An air gripper's finger is pushed and guided by this rod, which runs through a 10 mm cylinder. From the shoulder, which lies level with the finger's inner face, the cylinder's middle lies 28 to 38 mm away over the stroke. Covers stand 16 mm to each side of that middle, with 6 mm bushes in them and seal lips out to 23.5 mm. Air enters from the side within 6 mm of each cover.

It carries a 10 × 7 × 1.4 mm piston seal, a ring magnet of 9.5 × 7 × 2.5 mm, a retaining sleeve of 6.00 mm bore and 6.25 mm length, and a rubber stop 1.5 mm thick at each end. Supply is 0.6 MPa. The shoulder bears on a steel washer, 9 mm across and 1.5 mm thick, let flush into the finger. The holes of finger and washer are 5.02 mm; the M5 nut bears 5.7 mm out from the shoulder and pulls 1,500 N. Up to 1,100 N mm of bending is shared with a parallel shaft. The yearly quantity is 6,000.

A separate piston would put a joint in the middle of a guide shaft. I turn piston and rod in one from cold-drawn 303 bar, and grind both 5.96 mm journals between centres in one holding, so they stay in line.

The stops need 32 − 10 − 2 × 1.5 = 19 mm between them for a 10 mm stroke. The piston land is 9.8 mm across and 6 mm long, with the seal groove cut to 7 mm. In front of it a neck of 8.2 mm, 4 mm long, leaves the air inlets open at the end of the stroke. Behind it a 6.9 mm step, 2.75 mm long, carries the magnet with 0.25 mm of play. The step's end, not the magnet, takes the stop's blow. A 6.02 mm land then grips the sleeve.

The rod runs 66 mm inward from the shoulder, which keeps its tail through the far seal. At 0.6 MPa its 50 mm² gives 30 N.

The model, in build123d:

```python
"""Piston rod."""

from math import radians, tan
from build123d import *

STROKE = 10  # of each finger
GAP_CLOSED = 56
MID_STROKE = (GAP_CLOSED + STROKE) / 2  # from the shoulder to the middle between the stops
GUIDE_D = 6  # bore of the bushes
PLAY = 0.04  # of running and locating fits
LOOSE = 0.2  # of seats that locate nothing
SHAFT_D = GUIDE_D - PLAY
M5 = (5, 0.8, 4.2)
LEAD, SMALL_EDGE = 0.3, 0.2  # lead-in chamfer, broken edge
DRILL_POINT = 118
BORE_D, CHAMBER_L = 10, 32
STUB_D, STUB_L = M5[0], 12
CLAMP_D = STUB_D + 0.02  # bore of finger and shoulder washer: it passes the crests of M5-6g with the shank's play
SHANK_D = CLAMP_D - PLAY
SHANK_L, RELIEF_W, RELIEF_D, THREAD_LEAD = 4.7, 1.3, 3.9, 0.6
SHOULDER_D = SHAFT_D - 0.1  # bears 210 MPa from the nut and 60 from the jaw; the cold-drawn bar yields at 400
UNDERCUT_D, UNDERCUT_W, UNDERCUT_FLAT = 4.5, 1, 0.3  # lets the shoulder washer seat
SHAFT_L = 2 * MID_STROKE  # from the shoulder to the free end
FLATS_AF, FLATS_W, FLATS_MARGIN = 5, 3.2, 0.8  # for a 5 mm spanner, 3 thick, with the fingers open
CENTRE_D, CENTRE_ANGLE = 2, 60  # a piston rod is ground between centres
BUMPER_T = 1.5
GROOVE_D, GROOVE_W = 5.6, 1.6  # hold the bumpers, and let the grinding wheel run out
STACK_L = CHAMBER_L - STROKE - 2 * BUMPER_T  # between the bumpers
PISTON_D, PISTON_L = BORE_D - LOOSE, 10
NECK_D, NECK_L = 8.2, 4  # leaves the air drillings open at the stroke's ends
PISTON_GROOVE_D, PISTON_LAND = 7, 3
MAGNET_BORE = 7
MAGNET_T = 2.5
MAGNET_PLAY = 0.25
MAGNET_STEP_D = MAGNET_BORE - 0.1
CARRIER_PRESS = 0.02  # of the magnet seat, which slips over the rod's tail onto a land
LAND_D = GUIDE_D + CARRIER_PRESS
STACK_START, STACK_END = MID_STROKE - STACK_L / 2, MID_STROKE + STACK_L / 2
PISTON_START, PISTON_END = STACK_START + NECK_L, STACK_START + PISTON_L
PISTON_GROOVE = PISTON_START + PISTON_LAND
STEP_END = PISTON_END + MAGNET_T + MAGNET_PLAY
ROD_GROOVES = [(GROOVE_D, STACK_START - GROOVE_W), (PISTON_GROOVE_D, PISTON_GROOVE), (GROOVE_D, STEP_END), (GROOVE_D, STACK_END)]  # floor, start


def mouth(at, out):
    """The place of a hole: its z axis points out of the metal."""
    return Plane(origin=at, z_dir=out).location


def half_section(*points):
    """The sketch that a round feature is revolved from, through points (diameter, z)."""
    with BuildSketch(Plane.XZ, mode=Mode.PRIVATE) as half:
        with BuildLine():
            Polyline([(d / 2, z) for d, z in points], close=True)
        make_face()
    return half.sketch


def room(*points):
    """The room of a round hole below z = 0, through points (diameter, depth) from its mouth to its axis."""
    with BuildPart(mode=Mode.PRIVATE) as hole:
        revolve(half_section((0, 1), (points[0][0], 1), *((d, -depth) for d, depth in points)), Axis.Z)
    return hole.part


def point_length(d, angle=DRILL_POINT):
    return d / 2 / tan(radians(angle / 2))


def shaft_section(*middle):
    """The half section of a shaft with its shoulder at z = 0 and its M5 end above; middle is what lies between its journals."""
    thread_start = SHANK_L + RELIEF_W
    return half_section((0, STUB_L), (STUB_D - 2 * THREAD_LEAD, STUB_L), (STUB_D, STUB_L - THREAD_LEAD), (STUB_D, thread_start), (RELIEF_D, thread_start),
                        (RELIEF_D, SHANK_L), (SHANK_D - 2 * SMALL_EDGE, SHANK_L), (SHANK_D, SHANK_L - SMALL_EDGE), (SHANK_D, UNDERCUT_W), (UNDERCUT_D, UNDERCUT_FLAT),
                        (UNDERCUT_D, 0), (SHOULDER_D, 0), (SHAFT_D, -SMALL_EDGE), *middle, (SHAFT_D, LEAD - SHAFT_L), (SHAFT_D - 2 * LEAD, -SHAFT_L), (0, -SHAFT_L))


def spanner_flats(turn):
    """What two flats take off a shaft, seen along it."""
    with BuildSketch(mode=Mode.PRIVATE) as flats:
        with PolarLocations((FLATS_AF + GUIDE_D) / 2, 2, start_angle=turn):
            Rectangle(GUIDE_D, GUIDE_D)
    return flats.sketch


piston = [(SHAFT_D, STACK_START), (NECK_D - 2 * SMALL_EDGE, STACK_START), (NECK_D, STACK_START + SMALL_EDGE), (NECK_D, PISTON_START),
          (PISTON_D - 2 * LEAD, PISTON_START), (PISTON_D, PISTON_START + LEAD), (PISTON_D, PISTON_END - LEAD), (PISTON_D - 2 * LEAD, PISTON_END),
          (MAGNET_STEP_D, PISTON_END), (MAGNET_STEP_D, STEP_END), (LAND_D, STEP_END), (LAND_D, STACK_END), (SHAFT_D, STACK_END)]
with BuildPart() as rod:
    revolve(shaft_section(*((d, -z) for d, z in piston)), Axis.Z)
    for floor, start in ROD_GROOVES:
        with BuildSketch(Plane.XY.offset(-start)):
            Circle(BORE_D / 2)
            Circle(floor / 2, mode=Mode.SUBTRACT)
        extrude(amount=-GROOVE_W, mode=Mode.SUBTRACT)
    extrude(Plane.XY.offset(-FLATS_MARGIN) * spanner_flats(90), amount=-FLATS_W, mode=Mode.SUBTRACT)
    with Locations(mouth((0, 0, STUB_L), (0, 0, 1)), mouth((0, 0, -SHAFT_L), (0, 0, -1))):
        add(room((CENTRE_D, 0), (0, point_length(CENTRE_D, CENTRE_ANGLE))), mode=Mode.SUBTRACT)

result = rod.part
```
